The moving head of a vial gripper holds a solenoid, two springs and the tails of two jaws. They need a cover against fingers and splashes from above.

Datum: the gripper's axis and the top of the carriage's roof; x away from the arm, z up; mm.
- Roof: x ±7.4, y ±14.5, flat. A 1.8 pilot hole at y 11.8 takes a 2.2 tapping screw. A slot for the leads, open at the top, runs from the −x edge in to x −4.4, at y −0.2 to 2.8, and leads down to the solenoid.
- Jaw tails swing out to y ±14.1; their hinges are at z −23.3.
- The jaws' fingers hang out below.
- The carriage joins the arm on the −x side, where the arm's end face stands at x −8. The head slides up and down past it.
- It is wiped with detergent or ethanol, and comes off for service with one screw.
- 3,000 a year.

This is a light cap over a moving head, so I mould it in PC-ABS with walls of 1.5 mm.

It is a box open at the bottom for the fingers, and open on the arm's side for the carriage's neck. It reaches from 1.5 mm above the roof to 25.5 mm below it, which hides the hinges. Outside it is 34 mm wide. Inside, at the roof, it clears the carriage by about 0.7 mm at each side and 0.2 mm at the front. The roof therefore stops it from turning toward the arm. The other way it could turn nearly 6° about the screw, and its far end would swing out 3 mm; there only the screw's grip holds it. It would touch nothing, so one screw through a 2.4 mm hole is enough.

The edges on the open side stop at x −5, 3 mm short of the arm's face, so the head can travel without rubbing. They lean 2.5°, which lets the two halves of the mould close against each other there without scraping. The other walls have 0.6° of draft.

The cover's roof has a tongue over the slot for the leads, from y −2 to 5. Without it the slot would lie open to splashes: the top edge leans back to x −3.9, and the slot ends at x −4.4, above the solenoid. The tongue reaches x −7.4, level with the edge of the carriage's roof, and so covers the slot's whole length. Like that edge, it stays 0.6 mm short of the arm; the cover's play of 0.2 mm leaves 0.4 mm. The mould's closing face steps out under it.

The part in FreeCAD (millimetres):

```python
"""Head cover. The gripper's axis is z; the top of the carriage's roof is at z 168.5."""

import math
import FreeCAD as App
import Part
from FreeCAD import Vector

HEAD = (-5, 9.4, -17, 17)
HEAD_Z = (143, 170)
HEAD_WALL = 1.5
ROOF_Z = (166, HEAD_Z[1] - HEAD_WALL)
SPRING_Y = 11.8
TONGUE = (-7.4, 0, -2, 5)  # covers the carriage's slot for the leads


def lean(height, draft):
    return abs(height) * math.tan(math.radians(draft))


def pad(x0, x1, y0, y1, z0, z1, draft=1):
    """A block narrowing by the draft. The open side leans 2.5 degrees"""
    inset = lean(z1 - z0, draft)
    # A wedge narrows along y: stand it up along z
    wedge = Part.makeWedge(
        x0, z0, -y1, -y1 + inset, x0 + lean(z1 - z0, 2.5),
        x1, z1, -y0, -y0 - inset, x1 - inset,
    )
    return wedge.rotated(Vector(0, 0, 0), Vector(1, 0, 0), 90)


def head_hollow():
    x0, x1, y0, y1 = HEAD
    return pad(x0 - 1, x1 - HEAD_WALL, y0 + HEAD_WALL, y1 - HEAD_WALL, HEAD_Z[0], ROOF_Z[1], 0.6)


cover = pad(*HEAD, *HEAD_Z, 0.6)
cover = cover.cut(head_hollow())
cover = cover.fuse(pad(*TONGUE, ROOF_Z[1], HEAD_Z[1], 0.6))
cover = cover.cut(Part.makeCylinder(2.4 / 2, HEAD_Z[1] - ROOF_Z[1], Vector(0, SPRING_Y, ROOF_Z[1])))

result = cover.removeSplitter()
Part.show(result)
```
